- Holds the brush motor of a floor scrubber above a steel carrier plate and lets the belt be tightened.
- Datum: the motor's mounting face and the plate's top; x inboard, z up, y from the motor's axis.
- Motor: 42 mm diameter, reaching inboard, axis at z 26.5; pilot 20 mm, four M4 on a 32 mm circle at 45 degrees.
- Pulley: 32 mm diameter, starting 7.3 mm outboard of the motor's face.
- Carrier plate: flat from x 11 inboard. M3 screws come up through it at x 17.5 and 30.5, y ±28; nothing can be held from above, because the robot's base plate covers them.
- Base plate: as close as 8 mm above the carrier plate when that is raised; motor and leaf stand up through its slot, 52 mm wide and centred on the motor's axis.
- Belt: pulls down with 230 N at peak, 13.7 mm outboard of the motor's face. Adjustment ±1 mm in height.
- Damp air; 1,000 a year.

An angle folded from one sheet does this: a foot under the motor and an upright leaf at its face. I laser-cut it from 3 mm S235, fold it once and zinc plate it.

The pulley limits the leaf. Between motor and pulley there are 7.3 mm; 3 mm of plate and an M4 hexagon head of 2.8 mm leave 1.5 mm.

The pilot and the four screws sit in upright slots with 2 mm of travel, so the motor slides to tension the belt. The foot's four holes are tapped, since no nut can be held from above. Undoing them from below frees the whole bracket for a new belt.

The foot is 70 mm wide to span the screws. Where it narrows to the 46 mm leaf, the belt's pull bends it with about 230 x 20 / 69 = 67 MPa, against the steel's 235 MPa.

A window lets the motor seat over its whole travel. The bend's inside radius of 3 mm leaves the leaf flat only from z 6, but the motor's rim reaches down to z 5.5, and to 4.5 at the bottom of the slots, where an unbroken bend would hold it 0.4 mm off the leaf. The window is 20 mm wide, centred under the motor, and runs right through the bend from x 4 in the foot to z 8 in the leaf. The 26 mm of sheet left beside it bend most, at about 230 x 17.7 / 39 = 104 MPa, which the steel still bears.

The model, in OpenSCAD:

```openscad
// Motor bracket. The motor slides up in its slots to tighten the belt; the foot is unscrewed from below to change it.
//
// Drawn in the robot's frame, where x points outboard: the motor's face is at x 204, its axis at y -125, the carrier plate's top at z 87.

$fn = 96;
eps = 0.01;

PLATE = 3;

// Four places, dx by dy apart, round x, y.
function grid(x, y, dx, dy) = [for (i = [1, -1], j = [1, -1]) [x + i * dx / 2, y + j * dy / 2]];

// Points on an arc round x, y, from one angle to another.
function arc(r, from, to, x = 0, y = 0, steps = 24) =
    [for (k = [0:steps]) let (t = from + (to - from) * k / steps) [x + r * cos(t), y + r * sin(t)]];

ROLLER_Y = -125;
ROLLER_Z = 46;
CARRIER_Z = 84;
CARRIER_TOP = CARRIER_Z + PLATE;
BELT_C = 67.5; // HTD 3M, 225 long, on two pulleys of 30 teeth
MOTOR_X = 204;
MOTOR_Z = ROLLER_Z + BELT_C;
MOTOR_PCD = 32;
MOTOR_FEET = grid(180, ROLLER_Y, 13, 56);

// Upright cylinders, d across, from z0 to z1.
module pegs(d, places, z0, z1) {
    for (p = places)
        translate([p[0], p[1], z0])
            cylinder(d = d, h = z1 - z0);
}

// The section of a sheet bent up at right angles, from its start at x0 to the outer corner at x1, z0 and up to z1.
module folded(x0, x1, z0, z1, t, radius) {
    cx = x1 - t - radius;
    cz = z0 + t + radius;
    polygon(concat(
        [[x0, z0]],
        arc(radius + t, -90, 0, cx, cz),
        [[x1, z1], [x1 - t, z1]],
        arc(radius, 0, -90, cx, cz),
        [[x0, z0 + t]]
    ));
}

module rectangle_rounded(width, height, r) {
    offset(r = r)
        square([width - 2 * r, height - 2 * r], center = true);
}

// An upright slot, d wide, its ends' centres a given length apart.
module slot(length, d) {
    hull()
        for (j = [1, -1])
            translate([0, j * length / 2])
                circle(d = d);
}

x = MOTOR_X + PLATE / 2;

difference() {
    union() {
        translate([0, ROLLER_Y, 0])
            rotate([90, 0, 0])
                linear_extrude(height = 2 * 23, center = true)
                    folded(x - 12, MOTOR_X + PLATE, CARRIER_TOP, MOTOR_Z + 23, PLATE, PLATE);
        translate([MOTOR_X - 25, ROLLER_Y, CARRIER_TOP])
            linear_extrude(height = PLATE)
                rectangle_rounded(38, 70, 5);
    }

    pegs(3, MOTOR_FEET, CARRIER_TOP - eps, CARRIER_TOP + PLATE + eps);

    translate([MOTOR_X - eps, ROLLER_Y, MOTOR_Z])
        rotate([90, 0, 90])
            linear_extrude(height = PLATE + 2 * eps) {
                slot(2, 20.4);
                for (a = [45:90:315])
                    translate(MOTOR_PCD / 2 * [cos(a), sin(a)])
                        slot(2, 4.4);
            }

    // window through the bend, which would hold the motor's rim off the leaf
    translate([MOTOR_X - PLATE - 1, ROLLER_Y - 20 / 2, CARRIER_TOP - 16 / 2])
        cube([20, 20, 16]);
}
```
